We need 50 gear wheels a year to turn the turret of a painting robot. The wheel lies on the inner ring of a slewing bearing, whose top face is the datum: bore 140 mm, eight M10 threads on a 170 mm circle. The bearing's fixed outer ring is level with it and carries M8 cap screws on a 270 mm circle, with heads 8 mm high.

The pinion has 24 teeth of module 3, stands 204 mm from the turret's axis, and its teeth run from 10.8 to 37.8 mm above the datum. On top, at 35 mm, sits the turret's neck, 200 mm across, with a 140 mm spigot 3 mm long; the same long M10 screws clamp both. Cables need a clear passage of at least 110 mm through the middle. Torque is 400 N m rated and 800 N m at peak, turning 120° either way.

The centre distance sets the teeth: 2 × 204 / 3 − 24 = 112. At peak the tooth force is 800 / 0.168 = 4.8 kN. Over the 24 mm of shared face that is about 150 MPa at the root, which C45 takes without hardening. The wheel is turned from a ring, drilled, hobbed and blackened.

The toothed rim starts 10 mm above the bearing, so it passes 2 mm over the fixed screw heads. Below it a hub of 200 mm carries the clamping force straight from the neck to the inner ring.

A 4 mm spigot centres the wheel in the bearing, and a recess of the same depth on top centres the neck, so the screws only clamp. The bore is 125 mm, which leaves a 7.5 mm wall in the spigot. Each tooth is 0.12 mm thin at the pitch line for running clearance.

The part in build123d (millimetres):

```python
"""Turret wheel."""

from collections import namedtuple
from math import acos, atan2, cos, degrees, pi, radians, tan
from build123d import *

Steps = namedtuple("Steps", "start outside inside edge", defaults=((), 0.5))  # a turned shape: (diameter, up to z) from start on
Gear = namedtuple("Gear", "module teeth backlash")
CLEAR = {3: 3.4, 4: 4.5, 5: 5.5, 6: 6.6, 8: 9, 10: 11, 12: 13.5, 16: 18}
PLAY = 0.04
TURRET_YAW = 45
SPOKE_OFFSET = 375
ROOT_AT = 450
BASE_YAW = degrees(atan2(ROOT_AT, SPOKE_OFFSET))
RING_BOLTS = 8
SMALL_RING_INNER = 170
SMALL_RING_BORE = 140
TURRET_GEAR = Gear(3, 112, 0.12)
WHEEL_HEIGHT, WHEEL_FACE, CABLE_BORE = 35, 25, 125
TURRET_WHEEL = Steps(-4, [(SMALL_RING_BORE - PLAY, 0), (200, WHEEL_HEIGHT - WHEEL_FACE), (342, WHEEL_HEIGHT)],
                     [(CABLE_BORE, WHEEL_HEIGHT - 4), (SMALL_RING_BORE, WHEEL_HEIGHT)])


def polar(radius, angle):
    return Vector(radius, 0).rotate(Axis.Z, angle)


def circle_of(diameter, count, start=45, z=0):
    return [Pos(polar(diameter / 2, start + 360 * k / count)) * Pos(0, 0, z) for k in range(count)]


def top(steps):
    return steps.outside[-1][1]


def through(d, *places):
    with Locations(*places):
        Hole(d / 2)


def contours(steps):
    """Outside and inside of a turned shape as (radius, z), with a chamfer on each edge that stands out."""
    def stairs(side):
        ends = [steps.start, *(z for _, z in side)]
        return [Vector(d / 2, z) for k, (d, _) in enumerate(side) for z in ends[k:k + 2]]
    outside = stairs(steps.outside)
    corners, cut = outside + stairs(steps.inside or [(0, top(steps))])[::-1], []
    for a, b, c in zip(corners[-1:] + corners, corners, corners[1:] + corners):
        size = min(steps.edge, 0.4 * (b - a).length, 0.4 * (c - b).length)
        proud = b.X > 0 and (b - a).cross(c - b).Z > 0
        cut.append([b + (a - b).normalized() * size, b + (c - b).normalized() * size] if proud else [b])
    outer, inner = ([(p.X, p.Y) for corner in part for p in corner] for part in (cut[:len(outside)], cut[len(outside):]))
    return outer, inner[::-1]


def turn(steps):
    outer, inner = contours(steps)
    revolve(Face(Wire.make_polygon([(r, 0, z) for r, z in outer + inner[::-1]])), Axis.Z)


def mirrored(point):
    return Vector(point.X, -point.Y)


def all_round(edges, count):
    return Face(Wire([edge.rotate(Axis.Z, 360 * k / count) for k in range(count) for edge in edges]))


def gear_outline(gear, addendum=1.02, dedendum=1.25):
    """Involute teeth of 20 degrees, one of them on +X, with the root that the hob's corner leaves."""
    radius, slope, corner = gear.module * gear.teeth / 2, radians(20), 0.28 * gear.module
    base, tip, depth = radius * cos(slope), radius + addendum * gear.module, dedendum * gear.module - corner
    land = pi * gear.module / 4 + gear.backlash / 2 - depth * tan(slope) - corner / cos(slope)

    def half_angle(r):
        involute = [tan(a) - a for a in (slope, acos(min(1, base / r)))]
        return degrees((pi * gear.module / 2 - gear.backlash) / 2 / radius + involute[0] - involute[1])

    def root_fillet(share):
        reach = Vector(-depth, -share * depth / tan(slope))
        cut = Vector(radius, 0) + reach * (1 + corner / reach.length)
        return cut.rotate(Axis.Z, 180 / gear.teeth - degrees((reach.Y + land) / radius))
    low = root_fillet(1).length
    flank = [polar(r, half_angle(r)) for r in (tip + (low - tip) * k / 5 for k in range(5))] + [root_fillet(share) for share in (1, 0.7, 0.45, 0.25, 0.1, 0)]
    return all_round([Edge.make_spline([mirrored(p) for p in flank[::-1]]), Edge.make_line(mirrored(flank[0]), flank[0]), Edge.make_spline(flank),
                      Edge.make_line(flank[-1], mirrored(flank[-1]).rotate(Axis.Z, 360 / gear.teeth))], gear.teeth)


def cut_teeth(outline):
    extrude(Pos(0, 0, -100) * outline, amount=200, dir=(0, 0, 1), mode=Mode.INTERSECT)


with BuildPart() as wheel:
    turn(TURRET_WHEEL)
    through(CLEAR[10], *circle_of(SMALL_RING_INNER, RING_BOLTS, 22.5 + TURRET_YAW - BASE_YAW))
    cut_teeth(gear_outline(TURRET_GEAR))

result = wheel.part
```
